This is the middle body of a servo motor. It holds the stator, carries 35 N m and sheds much of 285 W to still air, wet with coolant. We need 3,000 a year. Datum: axis and front face, z to the rear.

- End faces 184 mm apart. Spigots 7 mm long with O-rings enter: 165.92 mm in front, 167.92 mm behind.
- Stator stack 168.25 mm across, z = 43 to 123, shrunk in from the rear.
- At each end: four M8 screws at ±58.5 sideways, ±77.3 up and down, and a 3 mm pin 89 below the axis, 7 deep.
- M12 heads, 18 mm across, on a 215 mm circle at the corners must stay reachable.
- On top, 95.5 from the axis at z = 159: a cable elbow with 31.8 mm pilot, 2 high, O-ring of 1.5 mm cord, and four M3 on a 30 mm square; an earth screw M4; passage for seven leads and an 11 x 7 mm plug.
- Rating plate on top: two 2 mm pins 69 apart along z, middle at z = 47, 5 mm off centre.
- M6 guide screw from below at z = 113, through the wall and set in thread sealant against coolant.

The section is the same from end to end except for the bore, so I extrude it in 6063 and saw it; a casting would need draft along 184 mm.

The outside is 191 mm square. Each corner is recessed to 64.5 mm from the axis planes with a 12 mm radius, which frees the M12 heads. Three grooves each side of every flat panel, 7, 12.5 and 10 mm deep, add cooling surface. The wall over the stator is still 11.5 mm at the panels.

The bore is 168 mm from the rear to a 1 mm shoulder at z = 43, then 166 mm, so the stack has a stop. Tapered mouths lead the O-rings in.

On top, a 32 mm pocket takes the elbow's pilot, with a 36 mm rebate for its O-ring. A 13 x 21 mm slot in its floor passes leads and plug. The M3 holes stay blind, so they cannot leak. The M8 threads have only 2 mm of metal toward the corner recess, which I accept.

The model, in CadQuery:

```python
"""Housing. z = 0 is its front face, and y is up.

Names that end in _AT count from the front of the flange, which lies FLANGE_T ahead of that face.
"""

import math
import cadquery as cq

PITCH = {2.5: 0.45, 3: 0.5, 4: 0.7, 5: 0.8, 6: 1, 8: 1.25, 10: 1.5, 12: 1.75}  # ISO coarse threads
TAP_DRILL = {2.5: 2.05, 3: 2.5, 4: 3.3, 5: 4.2, 6: 5, 8: 6.8, 10: 8.5, 12: 10.2}
DRILL_POINT = 140
REBATE_H = 1.2
PIN_D = 3
PIN_IN = 7
PIN_XY = (0, -89)
FLANGE_T = 17
HOUSING_W, HOUSING_END_AT = 191, 201
HOUSING_L = HOUSING_END_AT - FLANGE_T
PANEL = HOUSING_W / 2
GROOVES = [(35.5, 40.5, 7), (46, 52, 12.5), (55.5, 61, 10)]  # from, to and depth, beside the middle of a side
RECESS, RECESS_R, FIN_R = 64.5, 12, 1.4
STATOR_D = 168
FRONT_BORE = 166
MAIN_X, MAIN_Y, MAIN_THREAD = 58.5, 77.3, 20
MAIN_XY = [(i * MAIN_X, j * MAIN_Y) for j in (1, -1) for i in (1, -1)]
POCKET_D, POCKET_H, POCKET_REBATE_D = 32, 5, 36  # under the elbow, whose pilot it takes
LEAD_SLOT_L, LEAD_SLOT_W, LEAD_SLOT_R, LEAD_SLOT_X = 13, 21, 4.5, 6.5
EARTH_X, EARTH_Y = -8, -3  # earth screw, from the middle of the pocket
PLATE_AT, PLATE_Y, RIVET_PITCH = 64, 5, 69
RIVET_D = 2
ELBOW_AT = 176
FOOT_PITCH = 30
FOOT_XY = [(i * FOOT_PITCH / 2, j * FOOT_PITCH / 2) for j in (1, -1) for i in (1, -1)]
STACK_AT = 60
GUIDE = dict(thread=6, l=12, dog=4, dog_l=3, key=3)  # ISO 4028; its dog clocks the stack as that slides in
GUIDE_AT = 130


def tan(degrees):
    return math.tan(math.radians(degrees))


def polar(radius, degrees):
    return radius * math.cos(math.radians(degrees)), radius * math.sin(math.radians(degrees))


def turn(corners, degrees):
    """Corners (x, y, radius), turned about the origin."""
    c, s = polar(1, degrees)
    return [(x * c - y * s, x * s + y * c, r) for x, y, r in corners]


def toward(corner, other):
    """Where the rounding of a square corner meets the side that leads to another corner."""
    x, y, r = corner
    part = r / math.dist(corner[:2], other[:2])
    return x + part * (other[0] - x), y + part * (other[1] - y)


def outline(corners):
    """A closed wire through square corners (x, y, radius), each rounded."""
    wire = cq.Workplane("XY").moveTo(*toward(corners[-1], corners[0]))
    for before, corner, after in zip(corners[-1:] + corners[:-1], corners, corners[1:] + corners[:1]):
        wire = wire.lineTo(*toward(corner, before)).tangentArcPoint(toward(corner, after), relative=False)
    return wire.close()


def revolved(corners):
    """A solid of revolution about z, from corners in (radius, z)."""
    return cq.Workplane("XZ").polyline(corners).close().revolve(360, (0, 0), (0, 1))


def drill_depth(thread, depth):
    return depth + 2 * PITCH[thread]


def drilled(d, depth, point=DRILL_POINT):
    """A blind hole down from z = 0, with the drill's point."""
    return revolved([(0, 0), (d / 2, 0), (d / 2, -depth), (0, -depth - d / 2 / tan(point / 2))]).val()


def tapped(thread, depth):
    """A blind tapped hole down from z = 0."""
    d, drill = TAP_DRILL[thread], drill_depth(thread, depth)
    return revolved([(0, 0), (thread / 2, 0), (thread / 2, -depth), (d / 2, -depth), (d / 2, -drill),
                     (0, -drill - d / 2 / tan(DRILL_POINT / 2))]).val()


def radial(radius, degrees, z):
    """A workplane on a round wall: its z points outward, its x along the motor."""
    return cq.Workplane(cq.Plane((*polar(radius, degrees), z), (0, 0, 1), (*polar(1, degrees), 0)))


def cut_holes(body, plane, points, hole):
    """Cuts the same hole at each point of a workplane."""
    return body.copyWorkplane(plane).pushPoints(points).cutEach(lambda place: hole.moved(place), True)


def housing_outline():
    half = []
    for near, far, depth in GROOVES:
        root = (far - near) / 2 - 0.1
        half += [(PANEL, near, FIN_R if half else 0.6), (PANEL - depth, near, root), (PANEL - depth, far, root), (PANEL, far, FIN_R)]
    half.append((PANEL, RECESS, FIN_R))
    side = [(x, -y, r) for x, y, r in half[::-1]] + half + [(RECESS, RECESS, RECESS_R)]
    return [corner for k in range(4) for corner in turn(side, 90 * k)]


STATOR_SHOULDER = STACK_AT - FLANGE_T
HOUSING_BORE = [(STATOR_D / 2 + 1, HOUSING_L), (STATOR_D / 2, HOUSING_L - 2), (STATOR_D / 2, STATOR_SHOULDER), (FRONT_BORE / 2, STATOR_SHOULDER),
                (FRONT_BORE / 2, 2), (FRONT_BORE / 2 + 1, 0)]
RIVET_XY = [(-RIVET_PITCH / 2, 0), (RIVET_PITCH / 2, 0)]
FOOT_THREAD, RIVET_DEPTH = 7.5, 6
HOUSING_WALL = PANEL - STATOR_D / 2

front = cq.Workplane(cq.Plane((0, 0, 0), (-1, 0, 0), (0, 0, -1)))
back = cq.Workplane("XY", origin=(0, 0, HOUSING_L))
elbow = radial(PANEL, 90, ELBOW_AT - FLANGE_T)
plate = radial(PANEL, 90, PLATE_AT - FLANGE_T).center(0, PLATE_Y)
guide = radial(PANEL, -90, GUIDE_AT - FLANGE_T)
lead_slot = cq.Sketch().rect(LEAD_SLOT_L, LEAD_SLOT_W).vertices().fillet(LEAD_SLOT_R)

housing = outline(housing_outline()).extrude(HOUSING_L)
housing = housing.cut(revolved(HOUSING_BORE + [(0, 0), (0, HOUSING_L)]))
for face in (front, back):
    housing = cut_holes(housing, face, MAIN_XY, tapped(8, MAIN_THREAD))
    housing = cut_holes(housing, face, [PIN_XY], drilled(PIN_D, PIN_IN))

housing = (
    housing.copyWorkplane(elbow)
    .pushPoints([(0, 0)])
    .cboreHole(POCKET_D, POCKET_REBATE_D, REBATE_H, POCKET_H)
)
housing = housing.copyWorkplane(elbow).center(LEAD_SLOT_X, 0).placeSketch(lead_slot).cutBlind(-20)
housing = housing.copyWorkplane(elbow).pushPoints([(EARTH_X, EARTH_Y)]).hole(4, 20)  # M4
housing = cut_holes(housing, elbow, FOOT_XY, tapped(3, FOOT_THREAD))
housing = cut_holes(housing, plate, RIVET_XY, drilled(RIVET_D, RIVET_DEPTH))
housing = housing.copyWorkplane(guide).pushPoints([(0, 0)]).hole(GUIDE["thread"], HOUSING_WALL + 1)

result = housing
```
